An ultrasonic spray transducer is held in its steel housing by a thin flange, between two 22 x 2 mm O-rings. This part closes the joint from above and sets how hard the rings are squeezed.

Heights from the shoulder inside the housing:
- Flange's upper face at -12 mm, with an O-ring on it that must end up 1.6 mm high. The lower ring takes the same force.
- Housing bore 26.4 mm below the shoulder and 29 mm just above it; M30 x 1 thread from 2 to 14 mm; 31.5 mm clear from there to a cap at 32 mm.
- Inside stand the transducer, 18 mm across, and two contact tabs, one of them live, that reach 10.9 mm from the axis at their corners. Two 0.8 mm leads pass upwards.
- The squeeze must not depend on the fitter's feel.
- Fitted and removed from above, over the transducer.
- 100 a year.

A live tab lies close by, so the sleeve is made of an insulator. Acetal turns well and cuts a clean M30 x 1 thread, and 100 a year would not pay for a mould.

A shoulder sets the squeeze. The fitter screws the sleeve down until its step lands on the housing's. The nose below the step is 10.4 mm long, which leaves exactly 1.6 mm above the flange and squeezes the 2 mm cord by a fifth, whatever the torque.

The nose is 26 mm outside, 0.2 mm clear all round in the 26.4 mm bore. The 22.5 mm bore clears the tabs' corners by 0.35 mm and leaves 2.25 mm beside the transducer for the leads. The nose's wall is then 1.75 mm and presses on the middle of the O-ring.

Between step and thread the sleeve is relieved to 28.6 mm, to pass the housing's 29 mm bore. A slot 3 mm wide and 2 mm deep across the top takes a tube key that fits over the transducer.

CAD program (CadQuery, mm):

```python
"""Clamp sleeve, thread up. z counts from the nozzle's tip; the shoulder inside the housing is at z = 76."""

import cadquery as cq

FLANGE_D, FLANGE_Z, O_RING_GAP = 26, (61, 64), 1.6
CAN_D = 36
CAN_STEP = 76
CAN_THREAD = 30
SLEEVE_Z, SLEEVE_THREAD_L, SLEEVE_BORE, SLEEVE_SLOT = (FLANGE_Z[1] + O_RING_GAP, 90), 10, 22.5, (3, 2)


def turned(profile):
    """A profile of (diameter, z), revolved about Z."""
    return cq.Workplane("XZ").polyline([(d / 2, z) for d, z in profile]).close().revolve(360, (0, 0), (0, 1))


SLEEVE = [(FLANGE_D, SLEEVE_Z[0]), (FLANGE_D, CAN_STEP), (CAN_THREAD - 1.4, CAN_STEP), (CAN_THREAD - 1.4, SLEEVE_Z[1] - SLEEVE_THREAD_L - 0.7), (CAN_THREAD, SLEEVE_Z[1] - SLEEVE_THREAD_L), (CAN_THREAD, SLEEVE_Z[1])]

sleeve = turned(SLEEVE + [(SLEEVE_BORE, SLEEVE_Z[1]), (SLEEVE_BORE, SLEEVE_Z[0])])
sleeve = sleeve.cut(
    cq.Workplane("XY", origin=(0, 0, SLEEVE_Z[1] - SLEEVE_SLOT[1]))
    .rect(CAN_D, SLEEVE_SLOT[0])
    .extrude(SLEEVE_SLOT[1])
)  # for a tube key

result = sleeve
```
